This part carries twenty vials in a circle and brings each one under a powder outlet. Datum: top of the hub's flange, on the vertical axis.

- Vials: 12 mm tubes with a 15 x 1 mm rim, hanging from the rim; rims must not stand proud.
- Outlet: 132 mm from the axis, ending 26 mm above the datum; keep 1.5 mm clear.
- Hub: 70 mm flange; spigot 29.9 mm, 14 mm high; M8 stud up to 38 mm, for a hand knob with an 18 mm face.
- Drive pin: 5 mm, 7 mm high, 27 mm from the axis, opposite one vial.
- Torque 2.6 N m; a hand may lean on the rim with 100 N.
- The plinth ends 160 mm from the axis.
- Lifted off for washing; 20 a year.

Acetal washes easily, does not scratch the vials and keeps the disc light to start and stop. At 20 a year it is milled from 25 mm plate, with all pockets in one set-up, so their spacing comes from the machine.

The disc is 300 mm across and 24 mm thick, 2 mm below the outlet. Twenty 12.3 mm holes lie on a 264 mm circle. Each has a 15.5 mm counterbore, 2 mm deep, which puts the rim 1 mm below the surface. The hole below guides the tube over 22 mm. Neighbouring counterbores are 26 mm apart, but a sunk rim gives fingers no hold from above: a vial is pushed up from below, where the tubes hang 29 mm apart.

A 30 mm seat, 14.5 mm deep, centres the disc on the spigot with 0.5 mm to spare above it, so the knob clamps the disc on the flange. The pin's hole is 5.1 mm. At full torque the pin presses with 96 N, or 2.8 MPa on the plastic.

The part in FreeCAD (millimetres):

```python
"""Disc."""

import math
import FreeCAD as App
import Part
from FreeCAD import Vector

UP = Vector(0, 0, 1)
DOWN = Vector(0, 0, -1)
CLEAR = {2: 2.4, 2.5: 2.9, 3: 3.4, 4: 4.5, 5: 5.5, 6: 6.6, 8: 9}
DRILL_POINT = 140


def circle_of(radius, count, z, start=0):
    return [Vector(radius * math.cos(a), radius * math.sin(a), z) for a in (math.radians(start + 360 * k / count) for k in range(count))]


DISC_D = 300
DISC_T = 24
POCKETS, POCKET_R = 20, 132
HUB_SPIGOT = (30, 14)
DRIVE_PIN_R, DRIVE_PIN = 27, (5, 12)
VIAL_D = 12
POCKET_SINK = (15.5, 2)  # counterbore: diameter, depth
DISC_EDGE = 0.4
DISC_SEAT = HUB_SPIGOT[1] + 0.5

disc = Part.makeCylinder(DISC_D / 2, DISC_T)
disc = disc.makeChamfer(DISC_EDGE, [e for e in disc.Edges if isinstance(e.Curve, Part.Circle)])

# hub seat and the clearance hole through it
holes = [
    Part.makeCylinder(HUB_SPIGOT[0] / 2, DISC_SEAT),
    Part.makeCylinder(CLEAR[8] / 2, DISC_T),
]

# vial pockets
for mouth in circle_of(POCKET_R, POCKETS, DISC_T, 90):
    holes.append(Part.makeCylinder((VIAL_D + 0.3) / 2, DISC_T, mouth, DOWN))
    holes.append(Part.makeCylinder(POCKET_SINK[0] / 2, POCKET_SINK[1], mouth, DOWN))

# drive pin hole, with its drill point
pin_r = (DRIVE_PIN[0] + 0.1) / 2
pin_depth = 9
point = pin_r / math.tan(math.radians(DRILL_POINT / 2))
holes.append(Part.makeCylinder(pin_r, pin_depth, Vector(0, -DRIVE_PIN_R, 0), UP))
holes.append(Part.makeCone(pin_r, 0, point, Vector(0, -DRIVE_PIN_R, pin_depth), UP))

result = disc.cut(holes)
Part.show(result)
```
